Chips that cling to a turning shaft must be brushed off before they reach the rollers of a steady rest, and this part does it with a light touch. It lies on a flat seat 59.6 mm wide and 32.7 mm long, with two M4 threads 19.5 mm from the seat's inner edge and 22 mm to each side of the middle; the shaft's surface passes 6 to 11 mm from that edge, depending on its diameter of 30 to 260 mm. On the thinnest shafts it meets its opposite number and must survive being pressed flat, in coolant; 400 a year.

Being pressed flat decides the thickness. A lip curled to a 25 mm radius from 0.2 mm strip is strained by 0.2/(2 x 25) = 0.4 % when flattened, and hard stainless 301 springs back from that.

The strip covers the seat's full 59.6 mm. Its flat is 34 mm long, then the lip curls through 34 degrees and ends in 3 mm of straight tip. Fully out, it reaches about 19.5 mm past the seat's edge, more than any diameter needs.

Two slots of 22 x 4.5 mm let it slide 18 mm under its M4 screws, so it can be set back until the lip just touches the shaft.

It is laser-cut, and the lip is curled on rolls, which needs no press tool.

Set to touch the shaft, its outer end stands up to about 14 mm past the seat, where square corners and burrs would cut hands, and a burr on the lip would score the shaft. So the four corners are rounded to 2 mm, and all edges are deburred before the lip is curled. That leaves the lip 55.6 mm of straight edge, for rollers 24 mm wide. Even deburred, so thin an edge can cut a hand that slides along it, so the scraper is set with gloves on and the spindle stopped.

The part in OpenSCAD (millimetres):

```openscad
/*
Scraper. Its flat lies on the seat at z = 0 and runs along X from its outer end, x = 0, to the lip, which curls up, away from the seat.

As drawn, the seat's inner edge is at x = 34.
*/

$fn = 96;
eps = 0.01;

function polar(radius, angle, about = [0, 0]) =
    about + radius * [cos(angle), sin(angle)];

ARM_HALF = 29.8;
SCRAPER_T = 0.2;
SCRAPER_FLAT = 34;
SCRAPER_R = 25;
SCRAPER_BEND = 34;
SCRAPER_TIP = 3;
SCRAPER_CORNER_R = 2;  // on all four corners; all edges are deburred before the lip is curled
// outward from the seat's inner edge: to the strip's outer end as drawn, and to the screws
SCRAPER_START = 34;
SCRAPER_SCREW = 19.5;
// width and length; how far its middle lies from the screw toward the lip
SCRAPER_SLOT = [4.5, 22];
SCRAPER_SLOT_Z = 22;
SCRAPER_SLOT_AHEAD = 6;

centre = [SCRAPER_FLAT, SCRAPER_T + SCRAPER_R];
bend_steps = 34;

// The tip's end on the face of radius r
function tip_end(r) =
    polar(SCRAPER_TIP, SCRAPER_BEND, polar(r, SCRAPER_BEND - 90, centre));

// One face of the strip, from its outer end to the tip
function face_line(r) = concat(
    [[0, centre[1] - r]],
    [for (k = [0 : bend_steps]) polar(r, SCRAPER_BEND * k / bend_steps - 90, centre)],
    [tip_end(r)]
);

// Each child and its mirror image across the X axis
module pair() {
    for (m = [0, 1])
        mirror([0, m, 0]) children();
}

module strip() {
    inner = face_line(SCRAPER_R);
    outer = face_line(SCRAPER_R + SCRAPER_T);
    rotate([90, 0, 0])
        linear_extrude(2 * ARM_HALF, center = true)
            polygon(concat(outer, [for (i = [len(inner) - 1 : -1 : 0]) inner[i]]));
}

// Rounds a corner at the origin, with the strip toward +x and +y
module corner_cutter() {
    translate([0, 0, -eps])
        linear_extrude(SCRAPER_T + 2 * eps)
            difference() {
                translate([-eps, -eps]) square(SCRAPER_CORNER_R + eps);
                translate([SCRAPER_CORNER_R, SCRAPER_CORNER_R]) circle(SCRAPER_CORNER_R);
            }
}

module slot_cutter() {
    translate([0, 0, -eps])
        linear_extrude(SCRAPER_T + 2 * eps)
            hull()
                for (side = [1, -1])
                    translate([side * (SCRAPER_SLOT[1] - SCRAPER_SLOT[0]) / 2, 0])
                        circle(d = SCRAPER_SLOT[0]);
}

tip = tip_end(SCRAPER_R + SCRAPER_T);

difference() {
    strip();
    pair() {
        // corners of the outer end
        translate([0, -ARM_HALF, 0]) corner_cutter();
        // corners of the lip
        translate([tip[0], -ARM_HALF, tip[1]])
            rotate([0, -SCRAPER_BEND, 0])
                mirror([1, 0, 0]) corner_cutter();
        translate([SCRAPER_START - SCRAPER_SCREW + SCRAPER_SLOT_AHEAD, SCRAPER_SLOT_Z, 0])
            slot_cutter();
    }
}
```
